A toy remote is switched on by a large thumb slider in its face, which works a small slide switch on the board far below.

Heights count from the joint between the remote's shells; x and y from the switch's knob in its off position. The knob is 2 mm square, its top is at 4.7 mm, it stands 5 mm out of the switch, and it moves 2 mm along +y to on. The face's outer surface is at 17.2 mm. Its opening is 17.4 mm wide and runs from y = -7.4 to 9.4, with 1 mm corner radii. The inner surface of the face is at 15.6 mm round the opening, and at 14.4 mm beyond x = ±9.2.

The slider goes onto the switch before the face is fitted. It must not come out, nor may the opening show a gap at its ends in either position. The thumb pushes sideways with 5 N. 100,000 a year.

The knob lies 12.5 mm below the face, so the slider needs a long stem, and a flange that traps it and covers the opening.

The flange is 19.4 by 20 mm with its top at 14.0 mm, 0.4 mm under the face at both sides. It laps the opening's ends by 0.6 mm or more in both positions. The body above it is 16.9 by 13.9 mm at its upper edge, which leaves 0.4 mm at each end of the travel, so the switch sets the stops.

A stem 4.4 mm thick comes down to 1.7 mm and grips the top 3 mm of the knob, 0.05 mm tight. A push of 5 N on the ridge, 15 mm higher, bends the stem there to about 10 MPa. The switch's knob is weaker; the flange meets the face after about 2° of tilt and relieves it.

The body and stem are cored from below to avoid sink marks. A ridge across the sloped top takes the thumb. The flange is solid beyond the body's ends, at its full 1.1 mm, so the opening shows no gap in either position. A slit of 7 by 1.2 mm through it, close to the body's +y end, would show in full when the slider is off, and by 0.3 mm of its width when it is on.

The model, in CadQuery:

```python
"""Power slider."""

from math import radians, tan
import cadquery as cq

RIB_DRAFT = 0.6  # ribs, bosses and bores
RIB_LEAN = tan(radians(RIB_DRAFT))
PRESS = 0.05  # interference of pressed plastic pieces; each is also trapped, pinned or keyed
PLAY = 0.2  # between moulded pieces that slide or drop together
SWITCH = (8.6, 4, 3.7)  # miniature slide switch
SWITCH_KNOB = 2
SWITCH_KNOB_H = 5
SHELL = 1.6
FACE_Z = 16
SLIDER = (17, 14)
SLIDER_TOP = 19.4
PCB_Z = -4
SLIDER_STEM_Z, SLIDER_FLANGE_Z, SLIDER_FLANGE_T = PCB_Z + SWITCH[2] + SWITCH_KNOB_H - 3, FACE_Z - SHELL - 2 * PLAY, 1.1


def rounded(x, y, corner):
    """A sketch of a rectangle with rounded corners."""
    return cq.Sketch().rect(x, y).vertices().fillet(corner)


def boss(d, root, tip):
    """A drafted round boss or pocket, d across at its tip."""
    root_r = d / 2 + abs(tip - root) * RIB_LEAN
    return (
        cq.Workplane("XZ")
        .polyline([(0, root), (root_r, root), (d / 2, tip), (0, tip)])
        .close()
        .revolve(360, (0, 0, 0), (0, 1, 0))
    )


def rib(x, y, root, tip, corner=0, draft=RIB_DRAFT):
    """A drafted block or pocket, x by y at its tip."""
    more = (tip - root) * tan(radians(draft))
    plane = cq.Workplane("XY", origin=(0, 0, root))
    if corner:
        profile = plane.placeSketch(rounded(x + 2 * more, y + 2 * more, corner + more))
    else:
        profile = plane.rect(x + 2 * more, y + 2 * more)
    return profile.extrude(tip - root, taper=draft)


flange, (w, h) = SLIDER_FLANGE_Z, SLIDER
body = rib(w - 0.1, h - 0.1, flange, SLIDER_TOP - 1.4, corner=0.8)
crown = (
    cq.Workplane("XY", origin=(0, 0, SLIDER_TOP - 1.4))
    .placeSketch(
        rounded(w - 0.1, h - 0.1, 0.8),
        rounded(w - 6, 4, 0.5).moved(cq.Location((0, 0, 1.4))),
    )
    .loft()
)
ridge = rib(w - 7, 1.2, SLIDER_TOP - 0.2, SLIDER_TOP + 0.6, draft=25)  # thumb ridge

# Flange, and the stem that is pressed on the switch's knob
rim = (
    cq.Workplane("XY", origin=(0, 0, flange - SLIDER_FLANGE_T))
    .rect(w + 2.4, h + 6)
    .extrude(SLIDER_FLANGE_T)
    .edges("|Z")
    .fillet(1)
)
knob_socket = (
    cq.Workplane("XY", origin=(0, 0, SLIDER_STEM_Z))
    .rect(SWITCH_KNOB - PRESS, SWITCH_KNOB - PRESS)
    .extrude(3)
)

result = (
    body.union(crown)
    .union(ridge)
    .union(rim)
    .cut(rib(w - 2.8, h - 2.8, flange - SLIDER_FLANGE_T, SLIDER_TOP - 2.4))
    .union(boss(4.4, SLIDER_TOP - 2, SLIDER_STEM_Z))
    .cut(knob_socket)
    .cut(boss(1.5, SLIDER_STEM_Z + 3, SLIDER_TOP - 2))
)
```
